This is the floor pan of a benchtop orbital shaker. It carries the electrics and anchors the plastic housing. In mm, x runs right, y back, z up from its underside.

Four M6 screws at (56,58), (56,-42), (-68,104) and (-68,-88) clamp it between cast frame and base plate, so running loads pass straight through it there.

The motor drops in at (-76,8): 63 across and reaching z=-5, with 12 mm brush caps spanning 81 along y, down to z=1.

Floor fixings: guard M4 (-82,72), (-82,-64), tapped in the frame; power supply M3 (-80,146), (60,146), tapped in the base plate; clinched earth studs M4 (80,112), (-104,-116); clinched board standoffs, 4.2 shank, (-82,-140), (-82,-114), (10,-140), (10,-114).

Rear fittings, y=170, z=17: cord grip x=84, 11.1 round with 10 flats; fuse x=110, 12.7/12; breaker x=-106, 9.7/8.9.

Housing: 274.2 wide inside; 4.8 mm rivets each side, z=18, y=146, 70, -6, -82. At y=-151 it leaves 20 mm height.

Damp can enter from below. Yearly: 1,000.

The pan has to place many fittings and hold a thin housing, while the shaking passes through it where it is clamped. Bent 2 mm DC01 steel is enough for that, and the laser cuts the holes along with the outline. A zinc coat resists the damp.

It is 273 mm wide, which leaves 0.6 mm a side inside the housing. The side and rear walls are 30 mm high, so the rivets sit 12 mm below the edge. The front wall stops at 14 mm, because the housing leaves only 20 mm there. The walls end 4 mm short of each corner, so the bends don't run into each other.

The motor passes through a 70 mm hole crossed by a 90 x 18 mm slot. Without the slot the brush caps, which hang to 1 mm above the underside, would strike the 2 mm floor.

The three rear holes have flats, which keep the fittings from turning and twisting their wires.

The model, in FreeCAD:

```python
"""Chassis."""

import math

import FreeCAD as App
import Part
from FreeCAD import Vector


def four(x, y):
    return [(-x, -y), (x, -y), (x, y), (-x, y)]


RIVET_Y = 146
RIVET_PITCH = 76
RIVET_Z = 40
RIVET_HOLE = 4.9
RIVETS = [RIVET_Y - k * RIVET_PITCH for k in range(4)]
FLOOR_Z, CHASSIS_T, CHASSIS_H, CHASSIS_FRONT_H = 22, 2, 30, 14
CHASSIS_W, CHASSIS_FRONT, CHASSIS_BACK = 273, -151, 170  # 0.6 a side inside the housing, whose draft leads it in
GUARD_X = -82
GUARD_Y = 4
GUARD_L = 122
GUARD_LIP = 14
GUARD_SCREW = (GUARD_L + GUARD_LIP) / 2
CORD_X, FUSE_X, BREAKER_X, MAINS_Z, EARTH_AT = 84, 110, -106, 39, [(80, 112), (-104, -116)]
REAR_HOLES = {CORD_X: (11.1, 10), FUSE_X: (12.7, 12), BREAKER_X: (9.7, 8.9)}  # diameter and width across flats
SUPPLY_AT = (-10, 146)
SUPPLY_PITCH = 140
SUPPLY_SCREWS = [(SUPPLY_AT[0] + side * SUPPLY_PITCH / 2, SUPPLY_AT[1]) for side in (-1, 1)]
DRIVE_Y = 8
CRANKS = [(63, 0), (-22, 78), (-22, -78)]  # the first is driven
BELT_C = 139
MOTOR_AT = (CRANKS[0][0] - BELT_C, 0)
MOTOR_HOLE_D, BRUSH_SLOT_L, BRUSH_SLOT_W = 70, 90, 18
FRAME_SCREWS = [(x, side * y) for x, y in ((56, 50), (-68, 96)) for side in (-1, 1)]
GUARD_SCREWS = [(GUARD_X, GUARD_Y - DRIVE_Y + side * GUARD_SCREW) for side in (-1, 1)]
BOARD_AT = (-36, -127)
BOARD_HOLES = four(46, 13)


def round_bottomed(width, length, height, r):
    """Box along y, centred on the z axis, with its two long bottom edges rounded."""
    box = Part.makeBox(width, length, height, Vector(-width / 2, -length / 2, 0))
    edges = [e for e in box.Edges
             if abs(e.CenterOfMass.z) < 1e-6 and abs(e.CenterOfMass.x) > width / 2 - 1e-6]
    return box.makeFillet(r, edges)


def channel(width, height, t, length, r=None):
    """Sheet of thickness t bent to a U along y, with inside radii of r or t."""
    r = r or t
    inside = round_bottomed(width - 2 * t, 2 * length, height, r)
    return round_bottomed(width, length, height, r + t).cut(inside.translated(Vector(0, 0, t)))


def chassis_holes():
    """(x, y, diameter) of each round hole in the chassis floor."""
    return [*((x, y + DRIVE_Y, 7) for x, y in FRAME_SCREWS), *((x, y + DRIVE_Y, 5) for x, y in GUARD_SCREWS), *((*p, 4) for p in EARTH_AT + SUPPLY_SCREWS),
            *((BOARD_AT[0] + x, BOARD_AT[1] + y, 4.2) for x, y in BOARD_HOLES)]


def motor_hole():
    """Passes the motor and its two brush caps."""
    r, w = MOTOR_HOLE_D / 2, BRUSH_SLOT_W / 2
    end = BRUSH_SLOT_L / 2
    c = math.sqrt(r**2 - w**2)  # where the slot leaves the circle
    s = end - w
    outline = [
        Part.Arc(Vector(w, -c, 0), Vector(r, 0, 0), Vector(w, c, 0)),
        Part.LineSegment(Vector(w, c, 0), Vector(w, s, 0)),
        Part.Arc(Vector(w, s, 0), Vector(0, end, 0), Vector(-w, s, 0)),
        Part.LineSegment(Vector(-w, s, 0), Vector(-w, c, 0)),
        Part.Arc(Vector(-w, c, 0), Vector(-r, 0, 0), Vector(-w, -c, 0)),
        Part.LineSegment(Vector(-w, -c, 0), Vector(-w, -s, 0)),
        Part.Arc(Vector(-w, -s, 0), Vector(0, -end, 0), Vector(w, -s, 0)),
        Part.LineSegment(Vector(w, -s, 0), Vector(w, -c, 0)),
    ]
    return Part.Face(Part.Wire([g.toShape() for g in outline]))


def rear_hole(x):
    """Its flats keep the fitting from turning and twisting its wires."""
    d, flats = REAR_HOLES[x]
    r, f = d / 2, flats / 2
    c = math.sqrt(r**2 - f**2)
    outline = [
        Part.Arc(Vector(c, 0, -f), Vector(r, 0, 0), Vector(c, 0, f)),
        Part.LineSegment(Vector(c, 0, f), Vector(-c, 0, f)),
        Part.Arc(Vector(-c, 0, f), Vector(-r, 0, 0), Vector(-c, 0, -f)),
        Part.LineSegment(Vector(-c, 0, -f), Vector(c, 0, -f)),
    ]
    return Part.Face(Part.Wire([g.toShape() for g in outline]))


length, bend = CHASSIS_BACK - CHASSIS_FRONT, 2 * CHASSIS_T
middle = Vector(0, CHASSIS_FRONT + length / 2, 0)

ends = channel(length, CHASSIS_H, CHASSIS_T, CHASSIS_W - 2 * bend)
ends = ends.rotated(Vector(0, 0, 0), Vector(0, 0, 1), 90).translated(middle)
ends = ends.cut(Part.makeBox(CHASSIS_W, 2 * bend, CHASSIS_H,
                             Vector(-CHASSIS_W / 2, CHASSIS_FRONT - bend, CHASSIS_FRONT_H)))
sides = channel(CHASSIS_W, CHASSIS_H, CHASSIS_T, length - 2 * bend).translated(middle)
chassis = ends.fuse(sides).removeSplitter()

holes = [Part.makeCylinder(d / 2, CHASSIS_T, Vector(x, y, 0)) for x, y, d in chassis_holes()]
holes.append(motor_hole().translated(Vector(MOTOR_AT[0], DRIVE_Y, 0)).extrude(Vector(0, 0, CHASSIS_T)))
for y in RIVETS:
    holes.append(Part.makeCylinder(RIVET_HOLE / 2, 2 * CHASSIS_W,
                                   Vector(-CHASSIS_W, y, RIVET_Z - FLOOR_Z), Vector(1, 0, 0)))
for x in REAR_HOLES:
    hole = rear_hole(x).translated(Vector(x, CHASSIS_BACK, MAINS_Z - FLOOR_Z))
    holes.append(hole.extrude(Vector(0, -CHASSIS_T, 0)))

result = chassis.cut(holes).removeSplitter()
Part.show(result)
```
